A walking trainer stands on two side rails, which link its castors to the posts that carry the patient. Design one rail; 200 are needed a year.

Datum: the middle between the two posts, x rearward.
- Two steel posts, round tube 45 × 4 mm, stand on the top face at x = -105 and +105. Each is one leg of a hoop, whose other leg stands on the second rail. The hoops have no other opening and must not trap gas during welding or coating.
- Castor pads touch the underside over 84 × 32 mm, centred at x = -512 and +164. Their M12 stems, at x = -534 and +164, end 1 mm above the pads' contact faces.
- Worst load: the front post presses down with 2.3 kN and the rear one pulls up with 1.4 kN. The stems are the supports.
- Therapists step over it: at most 35 mm high.
- Hospital floors, wiped with disinfectant. Ribbed plastic plugs, which reach 12 mm into the tube, close the rail's ends after coating.

The front stem carries (2.3 × 269 - 1.4 × 59) / 698 = 0.77 kN, so the rail bends most under the front post: 0.77 kN × 429 mm = 330 N m. Rectangular tube 50 × 25 × 3 mm, laid flat, has a section modulus of about 2.8 cm³ there, with the vent hole taken off, which gives some 120 MPa, half the yield of S235. On edge it would be stiffer, but too high to step over. The 50 mm face also takes the whole width of a post. Its corners are rounded to 4 mm and leave a flat of 42 mm, so a gap of 0.3 mm opens under each side of the post, which the weld fills.

The rail is sawn to 768 mm, which leaves 4 mm beyond each pad's contact face. Two 14 mm holes in the lower wall clear the stem ends. Two 6 mm holes in the upper wall, under the posts, let gas out of them into the open rail. Sawing and drilling need no special tool, and the welded frame is powder-coated as a whole.

The part in build123d (millimetres):

```python
"""Base rail."""

import math
from build123d import *

RAIL_W = 50
RAIL_H = 25
TUBE_WALL = 3
RAIL_X = (-558, 210)
PAD_X = (-512, 164)
STEM_X = (-22, 0)
HOOP_X = 105


def grid(us, vs):
    return [(u, v) for u in us for v in vs]


def both(v):
    return (-v, v)


ADD = Mode.ADD
CUT = Mode.SUBTRACT


def level(axis, a, b):
    """The sketch plane from which an extrusion fills a to b."""
    return {"x": Plane.YZ.offset(min(a, b)), "y": Plane.XZ.offset(-max(a, b)), "z": Plane.XY.offset(min(a, b))}[axis]


def corner(before, at, after):
    """Start, middle and end of the arc that rounds a corner, and its turn in degrees (left is positive)."""
    a, p, b = (Vector(*q[:2]) for q in (before, at, after))
    coming, going, r = (p - a).normalized(), (b - p).normalized(), at[2] if len(at) > 2 else 0
    turn = math.atan2(coming.cross(going).Z, coming.dot(going))
    reach = r * math.tan(abs(turn) / 2)
    middle = p + (going - coming).normalized() * (r / math.cos(turn / 2) - r) if r else p
    return p - coming * reach, middle, p + going * reach, math.degrees(turn)


def outline(points):
    """The face inside corners (u, v) or (u, v, radius)."""
    arcs = [corner(points[k - 1], p, points[(k + 1) % len(points)]) for k, p in enumerate(points)]
    edges = []
    for last, (start, middle, end, _) in zip(arcs[-1:] + arcs, arcs):
        if (start - last[2]).length > 1e-6:
            edges.append(Edge.make_line(last[2], start))
        if (end - start).length > 1e-6:
            edges.append(Edge.make_three_point_arc(start, middle, end))
    return Face(Wire(edges))


def rectangle(us, vs, r=0):
    return [(us[0], vs[0], r), (us[1], vs[0], r), (us[1], vs[1], r), (us[0], vs[1], r)]


def prism(shape, a, b, axis="z", mode=ADD, taper=0):
    with BuildSketch(level(axis, a, b)) as sketch:
        add(outline(shape) if isinstance(shape, list) else shape)
    extrude(sketch.sketch, abs(b - a), taper=taper, mode=mode)


def boss(d, a, b, spots=((0, 0),), axis="z", mode=ADD):
    with BuildSketch(level(axis, a, b)) as sketch:
        with Locations(*spots):
            Circle(d / 2)
    extrude(sketch.sketch, abs(b - a), mode=mode)


def holes(d, a, b, spots=((0, 0),), axis="z"):
    boss(d, a, b, spots, axis, CUT)


def rail_section(inset):
    return rectangle(both(RAIL_W / 2 - inset), both(RAIL_H / 2 - inset), max(TUBE_WALL + 1 - inset, 0))


with BuildPart() as part:
    prism(rail_section(0), *RAIL_X, "x")
    prism(rail_section(TUBE_WALL), *RAIL_X, "x", CUT)
    holes(14, -RAIL_H / 2, 0, [(x + ahead, 0) for x, ahead in zip(PAD_X, STEM_X)])  # room for the castors' stems
    holes(6, 0, RAIL_H / 2, grid(both(HOOP_X), [0]))  # vents of the hoops

result = part.part
```
